- First moving body of a hollow robot wrist: it turns on axis J4 and carries axis J5, 60° round from it. Gears and hoses pass inside.
- Datum: crossing of the axes; a runs back along J4, b out along J5 (mm).
- J4 end: bearing inner race, bore 120, from a = 56. A steel hub with a 120 pilot reaches in to a = 48, held by eight M5 on a 107 circle; a 92.5 bevel wheel goes in with it. A steel seal ring, bore 134, sits at a = 47–55 and must turn with the body.
- J5 end: bearing outer race 126 × 8, from b = 41; clamp ring from b = 47 outward, with six M4 on a 137 circle and an O-ring round the race, against the body's end face. A 116 nut turns inside at b = 34–41.
- Grease ports M10x1 on both sides, level with the crossing.
- J4's fixed clamp ring begins at a = 48, 1 mm from the body's rim. A zero mark in the rim, 4 wide and on the outside of the bend, meets the tick on that ring.
- Load: 40 N m at rest, 106 N m peak drive torque.
- Grease inside, paint mist outside. 300 a year.

The inside follows a 60° bend, which no cutter reaches from the ends, so the body is sand-cast over a core in A356 and milled at the two ends.

The body is a bent tube, 146 mm outside with 7 mm walls. Toward the J5 end the inside narrows to a milled 120 mm bore, which clears the turning nut by 2 mm all round.

At the J4 end the tube closes to a flange about 12 mm thick, which takes the hub's M5 threads. A 96 mm hole in it lets the bevel wheel through with 1.75 mm to spare. The spigot outside is 134.08 mm, so the warm steel ring shrinks onto it with 0.08 mm of grip.

At the J5 end the race lies in a 126.03 mm seat only 5.7 mm deep. It stands 2.3 mm proud, so the clamp ring can press on the race and not on the casting.

Cast bosses with milled faces carry the grease ports.

The model, in build123d:

```python
"""Wrist bend."""

import math
from collections import namedtuple
from functools import cache
from types import SimpleNamespace as Sizes
from build123d import *

WRIST_ANGLE = 60  # J5 to J4
PITCH = {3: 0.5, 4: 0.7, 5: 0.8, 6: 1, 8: 1.25, 10: 1.5, 12: 1.75}
PLUG_D = 10
PLUG_PITCH = 1
FINE = 0.03  # on the seat of a crossed roller bearing, H7
CUP_LEAD = 0.4
SHRINK = 0.04  # on the steel seat of a wear ring, which goes on warm; twice that on aluminium
CLAMP_GAP = 0.3  # stays open between two pieces that clamp a race, whatever its width
LEAD = 0.5  # lead-in chamfer
DRUM_Z = (67, 91, 135)
J4_RING = Sizes(d=178, z=(48, DRUM_Z[0] - CLAMP_GAP), circle=165, screw=4, count=12, turn=3, sink=7, seal=(140, 152, 5), bearing=(120, 150, 16), bearing_z=56, tick=180)
J5_RING = Sizes(d=150, z=(61, 47), circle=137, screw=4, count=6, turn=0, sink=3, seal=(116, 126, 5), bearing=(110, 126, 8), bearing_z=41, tick=0)
J4_SPIGOT = 134
BEND_Z, BEND_D, BEND_WALL, BEND_FLANGE = 47, 146, 7, 12
WRIST_PLUG_Y = (77, 54)
HUB_CIRCLE = 107
MIDDLE_BEARING_Z = (48, 78)


def sin(a):
    return math.sin(math.radians(a))


def cos(a):
    return math.cos(math.radians(a))


def tan(a):
    return math.tan(math.radians(a))


def around(circle, angles):
    """Points on a pitch circle: at these angles, or so many evenly spaced from half a step."""
    angles = [(k + 0.5) * 360 / angles for k in range(angles)] if isinstance(angles, int) else angles
    return [(circle / 2 * cos(a), circle / 2 * sin(a)) for a in angles]


def level(z, on=Plane.XY):
    return on.offset(z)


def toward_y(y, way=1):
    """A face that looks along y. Its x is the part's; its y is z if it looks to -y, else -z."""
    return Plane((0, y, 0), (1, 0, 0), (0, way, 0))


def ring_points(ring):
    return around(ring.circle, [ring.turn + (k + 0.5) * 360 / ring.count for k in range(ring.count)])


J5_AXIS = Plane((0, 0, 0), (cos(WRIST_ANGLE), 0, sin(WRIST_ANGLE)), (sin(WRIST_ANGLE), 0, -cos(WRIST_ANGLE)))  # in the first wrist body
Holes = namedtuple("Holes", "name face at d depth kind through pitch", defaults=("drill", False, None))


def tapped(name, face, at, d, depth, through=False, pitch=None):
    return Holes(name, face, at, d, depth, "tap", through, pitch or PITCH[d])


def ported(name, face, at, depth):
    return tapped(name, face, at, PLUG_D, depth, True, PLUG_PITCH)


def zero_mark(face, radii, angle, width, depth):
    """A radial slot, from outside inward."""
    return Holes("zero mark", face, [around(2 * r, [angle])[0] for r in radii], width, depth, "slot")


def corners(profile):
    """(radius, z) round a turned section that is given as (diameter, z) or (diameter, z, chamfer)."""
    points, out = [Vector(p[0] / 2, p[1]) for p in profile], []
    for k, p in enumerate(points):
        sides = (points[k - 1], points[(k + 1) % len(points)])
        out += [p + (q - p).normalized() * profile[k][2] for q in sides] if len(profile[k]) > 2 else [p]
    return [(p.X, p.Y) for p in out]


def section_of(profile):
    with BuildSketch(Plane.XZ) as section:
        with BuildLine():
            Polyline(*corners(profile), close=True)
        make_face()
    return section.sketch


def turned(profile):
    with BuildPart() as part:
        revolve(section_of(profile), Axis.Z)
    return part.part


def hole_profile(h):
    if h.kind == "seat":
        return [(0, 0.1), (h.d + 2 * LEAD + 0.2, 0.1), (h.d, -LEAD), (h.d, -h.depth), (0, -h.depth)]
    if h.kind == "cup":
        return [(0, 0.1), (h.d + 2 * CUP_LEAD, 0.1), (h.d + 2 * CUP_LEAD, 0), (h.d, -CUP_LEAD / tan(30)), (h.d, -h.depth), (0, -h.depth)]
    if h.through or h.kind in ("flat", "bore"):
        return [(0, 0.1), (h.d, 0.1), (h.d, -h.depth), (0, -h.depth)]
    core, deep = {"tap": (round(h.d - (h.pitch or 0), 1), h.depth + 2.5 * (h.pitch or 0)), "ream": (round(h.d - (0.5 if h.d > 13 else 0.2), 1), h.depth + 1), "drill": (h.d, h.depth)}[h.kind]
    step = [(core, -h.depth), (core, -deep)] if core < h.d else []
    return [(0, 0.1), (h.d, 0.1), (h.d, -h.depth), *step, (0, -deep - 0.3 * core)]


def slot_room(h):
    start, end = map(Vector, h.at)
    with BuildSketch(h.face) as slot:
        SlotCenterPoint((start + end) / 2, end, h.d)
    return Solid.extrude(slot.sketch.face(), h.face.z_dir * -h.depth)


def hole_rooms(sets):
    return [h.face.location * Pos(*p) * tool for h in sets if h.kind != "slot" for tool in [turned(hole_profile(h))] for p in h.at] + [slot_room(h) for h in sets if h.kind == "slot"]


def cut_holes(sets):
    """Cuts each set of holes from the part that is being built."""
    if sets:
        add(hole_rooms(sets), mode=Mode.SUBTRACT)


def stud(face, at, d, depth, draft=3):
    """A round cast boss."""
    return face * Pos(*at) * turned([(0, 0), (d, 0), (d + 2 * depth * tan(draft), -depth), (0, -depth)])


def behind(solid, *faces):
    """What lies behind each of these planes."""
    for face in faces:
        solid = solid.cut(Solid.make_box(4000, 4000, 2000, Plane(face.from_local_coords((-2000, -2000, 0)), face.x_dir, face.z_dir))).solids()[0]
    return solid


BEND_PLUG_FACES = [toward_y(s * WRIST_PLUG_Y[0], s) for s in (-1, 1)]
J4_HUB_FACE = MIDDLE_BEARING_Z[0]
BEND_FRONT = J5_RING.z[1] - CLAMP_GAP
BEND_REAR_HOLES = [Holes("hub pilot", level(J4_RING.bearing_z), [(0, 0)], J4_RING.bearing[0], J4_RING.bearing_z - J4_HUB_FACE + CLAMP_GAP, "seat"),
                   Holes("bevel way", level(J4_HUB_FACE), [(0, 0)], 96, BEND_FLANGE + 1, "bore"),
                   tapped("hub", level(J4_HUB_FACE - CLAMP_GAP), around(HUB_CIRCLE, 8), 5, BEND_FLANGE, True), zero_mark(level(BEND_Z + 1), (BEND_D / 2 + 4, BEND_D / 2 + 1), J4_RING.tick, 4, 9)]
BEND_FRONT_HOLES = [Holes("J5 bearing seat", level(BEND_FRONT, J5_AXIS), [(0, 0)], J5_RING.bearing[1] + FINE, BEND_FRONT - J5_RING.bearing_z, "seat"), Holes("hub room", level(J5_RING.bearing_z, J5_AXIS), [(0, 0)], 120, 10, "bore"),
                    tapped("J5 ring", level(BEND_FRONT, J5_AXIS), ring_points(J5_RING), 4, 10)]


def plug_holes(faces, depth):
    return [h for face in faces for h in (Holes("plug face", level(2, face), [(0, 0)], 15, 2, "flat"), ported("grease port", face, [(0, 0)], depth))]


def bend_tube(d, z=BEND_Z):
    """From the J4 axis round to the J5 axis, beginning and ending z from their crossing."""
    with BuildPart() as tube:
        with BuildSketch(level(z).rotated((0, 0, 180))):
            Circle(d / 2)
        revolve(axis=Axis((z / tan(WRIST_ANGLE / 2), 0, z), (0, -1, 0)), revolution_arc=WRIST_ANGLE)
    return tube.part


@cache
def bend_skin():
    spigot = J4_SPIGOT + 2 * SHRINK
    with BuildPart() as bend:
        add(behind(bend_tube(BEND_D), level(BEND_FRONT, J5_AXIS)))
        revolve(section_of([(0, BEND_Z), (spigot, BEND_Z), (spigot, J4_RING.bearing_z, LEAD), (0, J4_RING.bearing_z)]), Axis.Z)
        add([stud(level(1, face), (0, 0), 20, 12, 25) for face in BEND_PLUG_FACES])
    return bend.part


def bend_room():
    return behind(bend_tube(BEND_D - 2 * BEND_WALL), level(J4_HUB_FACE - BEND_FLANGE), level(BEND_Z - 15, J5_AXIS))


with BuildPart() as bend:
    add(bend_skin())
    add(bend_room(), mode=Mode.SUBTRACT)
    cut_holes(BEND_REAR_HOLES + BEND_FRONT_HOLES + plug_holes(BEND_PLUG_FACES, 15))

result = bend.part
```
